- Inside a robot link, this part carries two servos over their belts and the upper bearing of a countershaft. All lift out together.
- Datum: the link's elbow axis; x runs along the link. Underside 45 mm above the link's top.
- Supports: M4 pillars at (55, ±43) and (156, ±43); 6 mm pins at (44, −42) and (142, 42).
- Countershaft at (100.8, −16.1): bearing 19 across, 6 wide, side load up to 0.3 kN.
- Servos above, shafts down, at (61.1, 14.9) and (137.8, 17.8): 30 mm pilot, two clearance holes for M4 on a 46 mm circle, at 45° and −45°. Each moves ±1.5 mm along its belt, at 142° and 167°. The screws go down into a loose nut plate under each servo, below this part.
- An 18 mm cable tube rises at (152, −15.5); cover bosses, 11 mm across, pass at (72, ±50) when the cover is lifted off.
- A connector plate stands on M4 studs at (42, 43), (44, −33) and (86, −33).
- Room: x 30 to 168, y ±53.
- 60 a year.

One plate that locates everything keeps shaft and belts together when it is lifted out. It is laser-cut from 6 mm 6061, 128 × 100 mm, as thick as the bearing is wide. The bearing presses on its seat with 300 N / (19 × 6 mm) = 2.6 MPa. Its outer ring is bonded in: the seat is a plain bore, and only the bond keeps the shaft at its height and lifts it out with the plate.

The countershaft's lower bearing sits in the link, so the upper one must come back exactly over it. Its seat and one pin hole are reamed in the same jig. The other pin has a slot that points at the first and only sets the angle.

Pilots and screws of both servos pass through slots along their belts, with 3 mm of travel. The notch for the cable tube is open at the edge, since a closed hole would leave a rim of only 2 mm. Two round bites clear the cover's bosses.

The part in CadQuery (millimetres):

```python
"""Motor plate."""

import math
import cadquery as cq

CLEARANCE = {3: 3.4, 4: 4.5, 5: 5.5, 6: 6.6, 8: 9}
PIN_SEAT = 6.03


def polar(radius, angle, centre=(0, 0)):
    return centre[0] + radius * math.cos(math.radians(angle)), centre[1] + radius * math.sin(math.radians(angle))


def circle(diameter, count, start=0, centre=(0, 0)):
    return [polar(diameter / 2, start + 360 * k / count, centre) for k in range(count)]


def pitch_diameter(teeth, pitch=3):
    return teeth * pitch / math.pi


def belt_centres(length, teeth_a, teeth_b, pitch=3):
    """The distance between two pulleys that a stock belt of that length gives."""
    free = length - (teeth_a + teeth_b) * pitch / 2
    step = pitch_diameter(teeth_a - teeth_b, pitch)
    return round((free + math.sqrt(free**2 - 2 * step**2)) / 4, 2)


OUTER_LENGTH = 215
FRAME_40 = (40, 4, 30, circle(46, 2, 45), 8, 25)
COVER_SCREWS = [(72, 50), (72, -50), (190, 47), (190, -47)]  # the bosses of the first two pass this plate
HEAD_CABLE_WAY = (152, -15.5)
GUIDE_D = 18
QUILL_PITCH = 5
LIFT_TEETH, FIRST_TEETH, SECOND_TEETH = (16, 30), (16, 64), (14, 42)
LIFT_BELT, FIRST_BELT, SECOND_BELT = 275, 231, 375
LIFT_HEADING, SECOND_HEADING, FIRST_HEADING = 167, 188, 142
LIFT_CENTRES, SECOND_CENTRES = belt_centres(LIFT_BELT, *LIFT_TEETH, QUILL_PITCH), belt_centres(SECOND_BELT, *SECOND_TEETH, QUILL_PITCH)
FIRST_CENTRES = belt_centres(FIRST_BELT, *FIRST_TEETH)
QUILL_AT = (OUTER_LENGTH, 0)
LIFT_MOTOR, COUNTERSHAFT = polar(LIFT_CENTRES, LIFT_HEADING, QUILL_AT), polar(SECOND_CENTRES, SECOND_HEADING, QUILL_AT)
ROLL_MOTOR = polar(FIRST_CENTRES, FIRST_HEADING, COUNTERSHAFT)
PILLARS, MOTOR_PLATE_T = [(x, y) for x in (55, 156) for y in (43, -43)], 6
PLATE_PINS = [(44, -42), (142, 42)]
BEARING_SEAT = 19.02
PLUG_PILLARS = [(42, 43), (44, -33), (86, -33)]

(pin_x, pin_y), (slot_x, slot_y) = PLATE_PINS
pin_heading = math.degrees(math.atan2(slot_y - pin_y, slot_x - pin_x))

plate = (
    cq.Workplane("XY")
    .pushPoints([(100, 0)])
    .rect(128, 100)
    .extrude(MOTOR_PLATE_T)
    .edges("|Z")
    .fillet(7)
    # the cover's bosses pass here
    .pushPoints(COVER_SCREWS[:2])
    .circle(7)
    .cutBlind(MOTOR_PLATE_T)
    .pushPoints([(HEAD_CABLE_WAY[0] + GUIDE_D / 2, HEAD_CABLE_WAY[1])])
    .slot2D(GUIDE_D + GUIDE_D + 2, GUIDE_D + 2)
    .cutBlind(MOTOR_PLATE_T)
    # the second pin only clocks it
    .pushPoints([PLATE_PINS[1]])
    .slot2D(1.5 + 6.1, 6.1, pin_heading)
    .cutBlind(MOTOR_PLATE_T)
)

for motor, heading in ((LIFT_MOTOR, LIFT_HEADING), (ROLL_MOTOR, FIRST_HEADING)):  # the slots tension the belts
    side = -1 if motor == LIFT_MOTOR else 1
    plate = (
        plate.pushPoints([motor])
        .slot2D(3 + FRAME_40[2] + 0.4, FRAME_40[2] + 0.4, heading)
        .cutBlind(MOTOR_PLATE_T)
        .pushPoints([(motor[0] + x, motor[1] + side * y) for x, y in FRAME_40[3]])
        .slot2D(3 + CLEARANCE[4], CLEARANCE[4], heading)
        .cutBlind(MOTOR_PLATE_T)
    )

for points, diameter in (
    (PILLARS, CLEARANCE[4]),
    ([COUNTERSHAFT], BEARING_SEAT),
    (PLATE_PINS[:1], PIN_SEAT),
    (PLUG_PILLARS, 4),
):
    plate = plate.pushPoints(points).circle(diameter / 2).cutBlind(MOTOR_PLATE_T)

result = plate
```
